This bracket carries the right half of an equipment tray ahead of a cart's column. Take the column's axis and the tray's top face as datum; right is as seen by someone who faces the cart. The column's front is 45 mm ahead, with M6 nuts 14 mm to the right, 25.5 and 79.5 mm up. The tray hangs on M6 nuts 60 mm to the right, at 80, 175 and 270 mm ahead. Against the column, a ledge stands on the bracket 89 mm up and presses with 100 N. A power supply fills the middle out to 21 mm; a computer case begins 45 mm to the right, with its floor 21 mm above the tray. Between 215 and 295 mm ahead, a terminal block's ears reach out to 36 mm, and a fan on the tray begins 73 mm to the right. The tray's share is 150 N, centred 120 mm ahead of the column's front. It works indoors, inside a housing; 50 are needed a year.

Two faces at right angles, joined by a deep web, suit one laser-cut blank of 4 mm S235 with two bends, zinc-plated.

The web stands 38 to 42 mm from the middle, in the gap between power supply and computer case. Its back flange turns inward over the column's slot, and its foot turns outward to 70 mm, low enough to pass under the case with its screw heads. A 6 mm relief separates the two bends where they would run into each other.

The load makes 150 N × 120 mm = 18 N m at the column. The back flange starts 14 mm up, so the upper screw, 65 mm above that edge, is pulled with about 275 N. The moment falls toward the front, so the web tapers from 89 mm at the column to 28 mm at its end, 290 mm ahead. The full height at the back also carries the ledge.

The model, in FreeCAD:

```python
"""Right bracket. Ahead is -x; right, as seen by someone who faces the cart, is -y."""

import math
import FreeCAD as App
import Part
from FreeCAD import Vector

CLEAR = {3: 3.4, 4: 4.5, 5: 5.5, 6: 6.6, 8: 9}
COLUMN_X = 90
FACE = COLUMN_X / 2
SLOT_Y = 14
TRAY_Z = 16.5
TRAY_T = 4
BRACKET_T, BRACKET_Y, BRACKET_H, BRACKET_END, BRACKET_FOOT, BRACKET_R = 4, 42, 89, -290, 28, 4
BRACKET_RELIEF, BRACKET_TOE = 6, 4
BRACKET_SCREW_Z, FOOT_SCREWS = (46, 100), [(x, y) for x in (-270, -175, -80) for y in (-60, 60)]
X = Vector(1, 0, 0)
Y = Vector(0, 1, 0)
Z = Vector(0, 0, 1)


def outline(corners):
    """A face through corners (x, y) or (x, y, radius)."""
    corners = [(Vector(c[0], c[1], 0), c[2] if len(c) > 2 else 0) for c in corners]
    runs = []
    for k, (at, radius) in enumerate(corners):
        come = (at - corners[k - 1][0]).normalize()
        go = (corners[(k + 1) % len(corners)][0] - at).normalize()
        turn, inward = come.getAngle(go), (go - come).normalize()
        reach, rise = radius * math.tan(turn / 2), radius * (1 / math.cos(turn / 2) - 1)
        runs.append((at - come * reach, at + inward * rise, at + go * reach))
    edges = []
    for (a, mid, b), (following, _, _) in zip(runs, runs[1:] + runs[:1]):
        if (a - b).Length > 1e-6:
            edges.append(Part.Arc(a, mid, b).toShape())
        if (b - following).Length > 1e-6:
            edges.append(Part.LineSegment(b, following).toShape())
    return Part.Face(Part.Wire(edges))


def upright(corners, z0, z1, turn=App.Rotation()):
    solid = outline(corners).extrude(Z * (z1 - z0)).translated(Z * z0)
    return solid.transformed(App.Placement(Vector(0, 0, 0), turn).toMatrix())


def across(corners, y0, y1):
    """A side view (x, z), extruded along y."""
    return upright(corners, -y1, -y0, App.Rotation(X, 90))


def along(corners, x0, x1):
    """A front view (y, z), extruded along x."""
    return upright(corners, x0, x1, App.Rotation(Vector(1, 1, 1), 120))


def holes(d, points, way, depth):
    return [Part.makeCylinder(d / 2, depth, Vector(*p), way) for p in points]


def level(points, z):
    return [(p[0], p[1], z) for p in points]


TRAY_TOP = TRAY_Z + TRAY_T


def bracket_web():
    """The upright of a housing bracket, seen from the side, between its two bends."""
    rear, low = -FACE - BRACKET_T - BRACKET_R, BRACKET_T + BRACKET_R
    return [(rear, BRACKET_H), (rear - 25, BRACKET_H, 5), (BRACKET_END, 28, 5), (BRACKET_END, low), (rear - BRACKET_RELIEF, low), (rear - BRACKET_RELIEF, low + BRACKET_RELIEF, 3), (rear, low + BRACKET_RELIEF)]


def make_left_bracket():
    t, r, y = BRACKET_T, BRACKET_R, BRACKET_Y
    rear, low = -FACE - t - r, t + r
    web = across(bracket_web(), y - t, y)
    flange = upright([(rear, y), (-FACE, y, r + t), (-FACE, BRACKET_TOE), (-FACE - t, BRACKET_TOE), (-FACE - t, y - t, r), (rear, y - t)], low + BRACKET_RELIEF, BRACKET_H)
    foot = along([(y - t, low), (y - t, 0, r + t), (y + BRACKET_FOOT, 0), (y + BRACKET_FOOT, t), (y, t, r), (y, low)], BRACKET_END, rear - BRACKET_RELIEF)
    part = web.multiFuse([flange, foot]).removeSplitter()
    screws = holes(CLEAR[6], [(-FACE, SLOT_Y, z - TRAY_TOP) for z in BRACKET_SCREW_Z], Vector(-1, 0, 0), t)
    screws += holes(CLEAR[6], level([p for p in FOOT_SCREWS if p[1] > 0], 0), Z, t)
    return part.cut(screws)


result = make_left_bracket().mirror(Vector(0, 0, 0), Y)
Part.show(result)
```
